Behind the face of a patch panel, 24 keystone jacks need something to latch on. Sizes in mm: y back from the panel's front, z up from its bottom edge.

- The face's back is at y 1.5. Two flanges, inner sides at z 1.5 and 42.5, run back to y 9.2.
- Flange slots, y 3.8 to 6.6 and at least 10 long, lie below odd columns and above columns 2, 4, 8, 12, 16, 20, 24. Column 13's slot is 3.4 long.
- Columns have 17.4 pitch. Windows are 14.9 x 16.5, sills at z 21.8 (odd) and 3.8 (even).
- A jack's lower rib, then its upper latch, catch on edges 19.4 apart and 1.6 thick, fronts at y 8.6.
- Momentary push on a jack: 50 N rearward.
- It enters from behind, through a 423 wide gap, without tools.
- V-0, indoors, 30,000 a year.

All 24 ports share one injection moulding in PC-ABS V0, drawn along the ports, so there is one piece to fit. Its 1.6 mm back plate has openings of 14.9 x 19.4 mm, whose edges are the catch bars. Above the upper ports only 1.05 mm of plate is left under the flange, so a rim behind the flange backs the bar. A ramped lintel at the front of each port leads the jack's nose into its window.

Twelve rigid barbs hook into the bottom slots, then seven top barbs click in as the holder is swung upright. Each top barb stands on a leaf 1.15 mm thick, held at both ends across 16.9 mm. Pressed in 0.6 mm, it strains by 12 x 1.15 x 0.6 / 16.9² = 2.9%, about the limit for one fitting, so to be tested. The barbs catch at y 6.1, which leaves 0.5 mm for scatter. Crossed ribs stiffen the blind cells.

The model, in CadQuery:

```python
"""Jack holder."""

from math import atan2, degrees, hypot, radians, sqrt, tan
import cadquery as cq

PORTS, PITCH = 24, 17.4
WINDOW_W, WINDOW_H = 14.9, 16.5  # keystone standard: holds the jack's nose, 14.5 x 16, flush with the face
UPPER_SILL = 21.8
LOWER_SILL = 3.8
PORT_X = {n: (n - (PORTS + 1) / 2) * PITCH for n in range(1, PORTS + 1)}
SILL = {n: UPPER_SILL if n % 2 else LOWER_SILL for n in PORT_X}
HEIGHT = 44
SHEET = 1.5
TOP_SNAPS = (2, 4, 8, 12, 16, 20, 24)  # ports under the top flange's slots
BOTTOM_SNAPS = tuple(range(1, PORTS, 2))  # ports over the bottom flange's slots
SNAP_L = 10
SNAP_END_L = 13
SNAP_BACK = 6.6
DATUM_PORT, DATUM_L = 13, 3.4  # this short slot places the holder along the face
DRAFT, WALL = 0.5, 1.5
HOLDER_PLAY, CELL_R = 0.15, 0.7  # fit between the flanges, and corners of the cells
LEAD_IN, LEAD_L = 0.45, 3.2  # lets its front edges swing past the flanges
PORT_W, PORT_R, HAUNCH_R, NOSE_PLAY = WINDOW_W, 0.5, 1.2, 0.1  # the jack's floor lies just over the window's sill
CATCH_Y, CATCH_T, CATCH_GAP, POCKET = 8.6, 1.6, 19.4, 1.3  # keystone standard: bars for the jack's latch and rib
TOP_BAR_R, BOTTOM_BAR_R, BAR_SPAN = 2, 3, 15  # the outer bars are rounded into the walls, beside the latch and below the rib
LINTEL_D, RAMP_H = 2, 1.1  # a lintel stands a window's height over each floor; its ramp leads the jack's nose in
LINTEL_TOP, PAD_H = CATCH_GAP - HAUNCH_R, 3  # behind its ends, pads draft the side walls toward the rear
RIM_L, RIM_H, RIM_FRONT, RIM_BACK, RIM_GAP = 418, 43.8, 9.3, 11.7, 13  # the rims back the outer catch bars
RIB_T = 1.4  # crossed ribs keep each blind cell from twisting
LEAF_T, LEAF_BACK, LEAF_ROOM = 1.15, 6.6, 1.2  # each top barb stands on a leaf, fast at both ends, with room to bend in
BARB_L, BARB_H, BARB_FRONT, BARB_LAND, BARB_PLAY = 3, 0.75, 3, 0.3, 0.5  # the play lets each barb click into its painted slot
FLOOR = {n: z + NOSE_PLAY for n, z in SILL.items()}
CELL_W = 2 * PITCH - PORT_W - 2 * WALL
HOLDER_L, HOLDER_H = 2 * (PORT_X[PORTS] + WALL) + CELL_W, HEIGHT - 2 * (SHEET + HOLDER_PLAY)
HOLDER_TOP, BARB_Y = (HEIGHT + HOLDER_H) / 2, SNAP_BACK - BARB_PLAY


def front(y):
    """Sketch plane seen from the front (x, z); its normal points forward."""
    return cq.Workplane("XZ", origin=(0, y, 0))


def drafted(section, x=0, z=0, angle=DRAFT):
    """A front section drawn from the catch bars to the face, narrowing as it goes."""
    return front(CATCH_Y).center(x, z).placeSketch(section).extrude(CATCH_Y - SHEET, taper=angle)


def snap_slot(n):
    """Middle and length of the slot in port n's column."""
    if n == PORTS:
        return PORT_X[n] + (SNAP_END_L - SNAP_L) / 2, SNAP_END_L
    return PORT_X[n], DATUM_L if n == DATUM_PORT else SNAP_L


def column_cells(n):
    """Width, floor and ceiling of port n, which is open toward its flange, and of the blind cell in its column."""
    floor, ceiling = FLOOR[n] - POCKET, FLOOR[n] + CATCH_GAP + POCKET
    if n % 2:
        return (PORT_W, floor, HEIGHT), (CELL_W, HEIGHT - HOLDER_TOP + WALL, floor - WALL)
    return (PORT_W, 0, ceiling), (CELL_W, ceiling + WALL, HOLDER_TOP - (LEAF_T if n in TOP_SNAPS else WALL))


def cell_core(x, width, floor, ceiling):
    """The room of a cell, which widens toward the front."""
    section = cq.Sketch().rect(width, ceiling - floor).vertices().fillet(CELL_R)
    return drafted(section, x, (floor + ceiling) / 2, -DRAFT)


def leaf_rooms():
    """The room behind each leaf, which parts it from the back plate."""
    room = cq.Sketch().rect(RIM_GAP, 2 * (LEAF_T + LEAF_ROOM)).vertices().fillet(CELL_R)
    return (
        front(LEAF_BACK)
        .pushPoints([(PORT_X[n], HOLDER_TOP) for n in TOP_SNAPS])
        .placeSketch(room)
        .extrude(LEAF_BACK - CATCH_Y - CATCH_T)
    )


def lintel_band(width):
    """A band through the depth of a port, from the lintel's top down over its pads."""
    return drafted(cq.Sketch().rect(width, PAD_H), 0, LINTEL_TOP - PAD_H / 2)


def ramp_room():
    """The room under and behind a lintel, whose steel leaves through the port."""
    ramp = (
        cq.Workplane("YZ", origin=(0, SHEET, 0))
        .polyline([(0, WINDOW_H), (LINTEL_D, WINDOW_H + RAMP_H), (LINTEL_D, LINTEL_TOP), (0, LINTEL_TOP)])
        .close()
        .extrude(PORT_W / 2, both=True)
    )
    return lintel_band(PORT_W).cut(ramp)


def bar_roots(port, radius, z, to_z):
    """The rounds between the front of a catch bar and the walls of its port, from z to to_z over the port's floor."""
    middle, side = BAR_SPAN / 2 - radius, (PORT_W + WALL) / 2
    return (
        cq.Workplane("XY", origin=(0, CATCH_Y - radius, z))
        .moveTo(middle, radius)
        .threePointArc((middle + radius * sqrt(0.5), radius * sqrt(0.5)), (BAR_SPAN / 2, 0))
        .lineTo(side, 0)
        .lineTo(side, radius)
        .close()
        .extrude(to_z - z)
        .mirror("YZ", union=True)
        .cut(drafted(port, angle=-DRAFT))
    )


snaps = TOP_SNAPS + BOTTOM_SNAPS
port = (
    cq.Sketch()
    .push([(0, CATCH_GAP / 2)])
    .rect(PORT_W, CATCH_GAP)
    .reset()
    .vertices("<Y")
    .fillet(PORT_R)
    .reset()
    .vertices(">Y")
    .fillet(HAUNCH_R)
    .reset()
)
upper = bar_roots(port, TOP_BAR_R, LINTEL_TOP, HEIGHT - UPPER_SILL)
lower = bar_roots(port, BOTTOM_BAR_R, -LOWER_SILL, -POCKET)

cores = cq.Workplane()
for n, x in PORT_X.items():
    open_cell, blind_cell = column_cells(n)
    roots = (upper if n % 2 else lower).translate((x, 0, FLOOR[n]))
    cores.add(cell_core(x, *open_cell).cut(roots))
    blind = cell_core(x, *blind_cell)
    _, floor, ceiling = blind_cell
    ceiling -= LEAF_ROOM + RIB_T if n in TOP_SNAPS else 0
    for hand in 1, -1:
        rib = cq.Sketch().rect(
            hypot(CELL_W, ceiling - floor) + RIB_T, RIB_T, hand * degrees(atan2(ceiling - floor, CELL_W))
        )
        blind = blind.cut(drafted(rib, x, (floor + ceiling) / 2))
    cores.add(blind)

barb = (
    cq.Workplane("YZ")
    .polyline([(BARB_FRONT, -LEAD_IN), (BARB_Y, -LEAD_IN), (BARB_Y, BARB_H), (BARB_Y - BARB_LAND, BARB_H)])
    .close()
    .extrude(BARB_L / 2, both=True)
)
lintel = lintel_band(CELL_W).cut(ramp_room())

# walls
slope = tan(radians(DRAFT))
nose_top = HOLDER_TOP - (CATCH_Y - SHEET) * slope
lead_top = nose_top + LEAD_IN + 2 * LEAD_L * slope
lead_ins = (
    cq.Workplane("YZ")
    .polyline([(SHEET, nose_top - LEAD_IN), (SHEET + 2 * LEAD_L, lead_top), (SHEET, lead_top)])
    .close()
    .extrude(HOLDER_L, both=True)
    .mirror("XY", (0, 0, HEIGHT / 2), union=True)
)
holder = drafted(cq.Sketch().rect(HOLDER_L, HOLDER_H), 0, HEIGHT / 2).cut(lead_ins).cut(cores)

# back plate with the catch bars
ports = (
    front(CATCH_Y)
    .pushPoints([(x, FLOOR[n]) for n, x in PORT_X.items()])
    .placeSketch(port)
    .extrude(-CATCH_T)
)
plate = front(CATCH_Y).center(0, HEIGHT / 2).rect(HOLDER_L, HOLDER_H).extrude(-CATCH_T).cut(ports)
holder = holder.union(plate).cut(leaf_rooms())

# lintels
lintels = cq.Workplane()
for n, x in PORT_X.items():
    lintels.add(lintel.translate((x, 0, FLOOR[n])))
holder = holder.union(lintels)

# rims behind the flanges, with a gap at each barb
rim_d = RIM_BACK - RIM_FRONT
rims = (
    front(RIM_FRONT)
    .center(0, HEIGHT / 2)
    .rect(RIM_L, RIM_H)
    .extrude(-rim_d)
    .cut(front(RIM_FRONT).center(0, HEIGHT / 2).rect(HOLDER_L, HOLDER_H).extrude(-rim_d))
)
for n in snaps:
    x, length = snap_slot(n)
    gap = (
        front(RIM_FRONT)
        .center(x, 0 if n % 2 else HEIGHT)
        .rect(length + RIM_GAP - SNAP_L, HEIGHT - HOLDER_H)
        .extrude(-rim_d)
    )
    rims = rims.cut(gap)
holder = holder.union(rims)

# the bottom barbs are turned half round
bottom_barb = barb.rotate((0, 0, 0), (0, 1, 0), 180)
barbs = cq.Workplane()
for n in snaps:
    if n % 2:
        barbs.add(bottom_barb.translate((PORT_X[n], 0, HEIGHT - HOLDER_TOP)))
    else:
        barbs.add(barb.translate((PORT_X[n], 0, HOLDER_TOP)))
holder = holder.union(barbs)

result = holder
```
